Please design the plate that closes a 102 mm port in high vacuum. Heights are from a datum 12.25 mm below the seat with the gate locked; x and y are from the port axis.

The seat is a flat wall, chamfered to 103 mm at the bore. An O-ring of 3 mm cord, carried by the gate, seals on a 108 mm circle and must not fall out or trap air. Four links, 5 mm thick with 9 mm round heads, lift the gate 1.75 mm. Their 5 mm pins turn in it at x = ±14, height 4.5, from y = ±30.5 to ±50.5; the links stand at y = ±44. Two bars, 5 mm thick, reach between the pins' inner ends at y = ±33, up to height 8.5.

Air and seal load each link with 400 N. Nearby wheels leave a 116 mm circle. Bakes reach 150 °C. 300 a year.

The seal wants a round, stiff disc, and the links want depth for their pins, so the gate is a disc with a pad behind it, in one piece of 304. The disc is 115 mm across and 5 mm thick; the pad is 40 × 101 × 7.2 mm. Beyond the pad's edge, 247 N of air at 14 mm and 257 N of seal at 22 mm bend the disc with 9.1 N m, about 20 MPa.

The gate is turned first, because the O-ring's dovetail is undercut on the lathe. Its 2.6 mm mouth keeps the 3 mm cord in. At 2.15 mm depth the locked seal is squeezed about 26%, counting 3% of stretch in the ring. Four small notches in the lips let air out from under the ring.

Slots 5.4 mm wide are then milled for links and bars. They end at height 9.06, just 0.06 mm above the link heads, so the heads can back up the pins under load. The pin holes are reamed to 5.03 mm and placed within 0.04 mm, as the bars stand between the pins.

The model, in FreeCAD:

```python
"""Gate."""

import FreeCAD as App
import Part
from FreeCAD import Vector
from math import cos, radians, sin, tan

REAM = 0.03
AXLE_X = 14
SIDES = (1, -1)
CORNERS = [(a, b) for a in SIDES for b in SIDES]
GATE_D, GATE_T, PAD_L, PAD_W, PAD_T, GATE_PIN, GATE_PIN_Z = 115, 12.2, 40, 101, 7.2, 5, 4.5
GATE_SEAL = 108
GATE_MOUTH = 2.6
GATE_DEEP = 2.15
GATE_FLANK = 30
GATE_HEEL = 0.5
GATE_LIP = 0.1
GATE_VENT, GATE_VENT_AT, GATE_VENT_DEEP = 1.5, 1.9, 2  # notches through its lips let the air out from under the ring
LINK_W = 9
LINK_Y = 44
LINK_SLOT = 5.4
POCKET_Z = GATE_PIN_Z + LINK_W / 2 + 0.06  # the links' milled heads back up the pins
BAR_Y = 33
DOG_POCKET = 30
Z = Vector(0, 0, 1)


def turned(corners):
    """A solid of revolution about z through (radius, z) corners."""
    points = [Vector(r, 0, z) for r, z in corners]
    return Part.Face(Part.makePolygon(points + points[:1])).revolve(Vector(), Z, 360)


def around(diameter, count, start=0):
    """Places on a bolt circle."""
    return [(diameter / 2 * cos(radians(start + k * 360 / count)), diameter / 2 * sin(radians(start + k * 360 / count))) for k in range(count)]


def slot(length, width, y, height):
    """A round-ended bar along x, standing on the floor."""
    r = width / 2
    x = length / 2 - r
    wire = Part.Wire([
        Part.LineSegment(Vector(-x, y - r, 0), Vector(x, y - r, 0)).toShape(),
        Part.Arc(Vector(x, y - r, 0), Vector(x + r, y, 0), Vector(x, y + r, 0)).toShape(),
        Part.LineSegment(Vector(x, y + r, 0), Vector(-x, y + r, 0)).toShape(),
        Part.Arc(Vector(-x, y + r, 0), Vector(-x - r, y, 0), Vector(-x, y - r, 0)).toShape(),
    ])
    return Part.Face(wire).extrude(Vector(0, 0, height))


GATE_SLOTS = [(BAR_Y, DOG_POCKET), (LINK_Y, PAD_L)]  # place, and length of the pocket under it
GATE_FLOOR = GATE_MOUTH + 2 * (GATE_DEEP - GATE_HEEL) * tan(radians(GATE_FLANK))
FLANK = [(GATE_MOUTH / 2, GATE_T), (GATE_FLOOR / 2, GATE_T - GATE_DEEP + GATE_HEEL), (GATE_FLOOR / 2, GATE_T - GATE_DEEP)]
GATE_VENTS = [at for s in SIDES for at in around(GATE_SEAL + 2 * s * GATE_VENT_AT, 2, 45 * s)]

gate = Part.makeCylinder(GATE_D / 2, GATE_T - PAD_T, Vector(0, 0, PAD_T))

# the dovetail, one flank at a time, each with its seam at a vent
for s in SIDES:
    section = [(-GATE_MOUTH / 4, GATE_T)] + FLANK + [(-GATE_MOUTH / 4, GATE_T - GATE_DEEP)]
    groove = turned([(GATE_SEAL / 2 + s * r, z) for r, z in section])
    gate = gate.cut(groove.rotated(Vector(), Z, 45 * s))
gate = gate.removeSplitter()

lips = [
    e for e in gate.Edges
    if isinstance(e.Curve, Part.Circle)
    and abs(e.CenterOfMass.z - GATE_T) < 1e-4
    and e.Curve.Radius < GATE_D / 2 - 1
]
gate = gate.makeFillet(GATE_LIP, lips)

for x, y in GATE_VENTS:
    gate = gate.cut(Part.makeCylinder(GATE_VENT / 2, GATE_VENT_DEEP, Vector(x, y, GATE_T), Vector(0, 0, -1)))

pad = Part.makeBox(PAD_L, PAD_W, PAD_T, Vector(-PAD_L / 2, -PAD_W / 2, 0))
for y, _ in GATE_SLOTS:
    for s in SIDES:
        pad = pad.cut(Part.makeBox(PAD_L, LINK_SLOT, PAD_T, Vector(-PAD_L / 2, s * y - LINK_SLOT / 2, 0)))
gate = gate.fuse(pad).removeSplitter()

for y, length in GATE_SLOTS:
    for s in SIDES:
        gate = gate.cut(slot(length, LINK_SLOT, s * y, POCKET_Z))

for a, b in CORNERS:
    gate = gate.cut(Part.makeCylinder((GATE_PIN + REAM) / 2, PAD_W / 2 - BAR_Y, Vector(a * AXLE_X, b * PAD_W / 2, GATE_PIN_Z), Vector(0, -b, 0)))

result = gate.removeSplitter()
Part.show(result)
```
